Between a 12-tooth sun and a fixed 48-tooth ring run three idler gears, the planets of a robot joint; at ten joints a year that makes thirty. Sun and ring have module 0.4, a 20° pressure angle and a shift of 0.4 module, and the planet's axis lies 6.147 mm from theirs. Each planet turns at up to 800 rpm on a 2 mm pin, in two pressed plain bushes 3.5 mm outside and 3 mm long. At 5 N m on the output, losses aside, each mesh pushes with about 136 N, first on one flank and then on the other as the tooth goes round. The pocket is 8.6 mm wide and 8.6 mm long, and two 0.2 mm washers share its length; grease is present, and play in the mesh adds to the joint's lost motion.

The tooth count follows from the neighbours: (48 − 12)/2 = 18. That is enough teeth to need no shift, so the gear is a plain one with an 8 mm tip circle, and it clears the pocket by 0.3 mm.

A width of 8 mm leaves 0.2 mm of end play beside the washers. The root stress is about 136/(7.6 × 0.4 × 0.3) = 150 MPa, and it reverses, since both flanks work. 16MnCr5, case-hardened, gives hard flanks over a tough core.

Blanks are turned and hobbed, a quick job for thirty small gears that needs no special tooling. Hardening moves the bore, so bore and faces are ground afterwards. The bore is 3.5 mm for the bushes, and 1.35 mm of steel remains between it and the tooth roots.

Each tooth is 0.015 mm thinner than theory, enough to turn freely without much lost motion. Chamfers of 0.2 mm on the tips' ends help the gear slide into mesh.

The model, in FreeCAD:

```python
"""Planet gear. Runs in two bushes on its hardened pin, with grease between them"""

from math import acos, cos, degrees, pi, radians, sin, tan
import FreeCAD as App
import Part
from FreeCAD import Vector

PIN_D = 2
PLANET_BUSH = (PIN_D + 0.03, 3.5, 3)  # steel-backed, PTFE-lined: bore, seat, length
MODULE = 0.4
PRESSURE_ANGLE = 20
THINNING = 0.015
PLANET_TEETH = 18
ALPHA = radians(PRESSURE_ANGLE)
PLANET_W, PLANET_BORE, PLANET_D = 8, PLANET_BUSH[1], MODULE * (PLANET_TEETH + 2)
TOOTH_CHAMFER = 0.2


def polar(r, angle, z=0):
    return Vector(r * cos(radians(angle)), r * sin(radians(angle)), z)


def half_section(*points):
    """A turned piece's half section, from (diameter, height) corners."""
    corners = [Vector(d / 2, 0, z) for d, z in points]
    return Part.Face(Part.makePolygon(corners + corners[:1]))


def flank(teeth, shift, thinning, r0, r1):
    """(radius, half the tooth's angle) along an involute flank, which runs radially inside the base circle."""
    pitch_r = MODULE * teeth / 2
    base_r = pitch_r * cos(ALPHA)
    at_base = (pi / 2 + 2 * shift * tan(ALPHA)) / teeth - thinning / (2 * pitch_r) + tan(ALPHA) - ALPHA
    radii = [r0 + (r1 - r0) * k / 6 for k in range(7)]
    rolls = [acos(min(base_r / r, 1)) for r in radii]
    return [(r, degrees(at_base - tan(a) + a)) for r, a in zip(radii, rolls)]


def spline(points):
    curve = Part.BSplineCurve()
    curve.interpolate(points)
    return curve.toShape()


def tooth_gaps(teeth, shift, thinning):
    """The gaps that the hob cuts, with rounded roots; a tooth points along +X."""
    root_r = MODULE * (teeth / 2 - 1.25 + shift)
    side = [polar(r, 180 / teeth - half) for r, half in flank(teeth, shift, thinning, root_r + 0.08, root_r + 2.35 * MODULE)]
    other = [Vector(p.x, -p.y, 0) for p in side]
    gap = Part.Face(Part.Wire([
        spline(side),
        Part.Arc(side[-1], Vector(side[-1].Length, 0, 0), other[-1]).toShape(),
        spline(other),
        Part.Arc(other[0], Vector(root_r, 0, 0), side[0]).toShape(),
    ]))
    return [gap.rotated(Vector(0, 0, 0), Vector(0, 0, 1), (k + 0.5) * 360 / teeth) for k in range(teeth)]


c = TOOTH_CHAMFER
planet = half_section(
    (PLANET_BORE + 2 * c, 0),
    (PLANET_D - 2 * c, 0),
    (PLANET_D, c),
    (PLANET_D, PLANET_W - c),
    (PLANET_D - 2 * c, PLANET_W),
    (PLANET_BORE + 2 * c, PLANET_W),
    (PLANET_BORE, PLANET_W - c),
    (PLANET_BORE, c),
).revolve(Vector(0, 0, 0), Vector(0, 0, 1), 360)
# Turn the blank's seam into a gap, so that it splits no tooth
planet = planet.rotated(Vector(0, 0, 0), Vector(0, 0, 1), 180 / PLANET_TEETH)
planet = planet.cut([gap.extrude(Vector(0, 0, PLANET_W)) for gap in tooth_gaps(PLANET_TEETH, 0, THINNING)])

result = planet
Part.show(result)
```
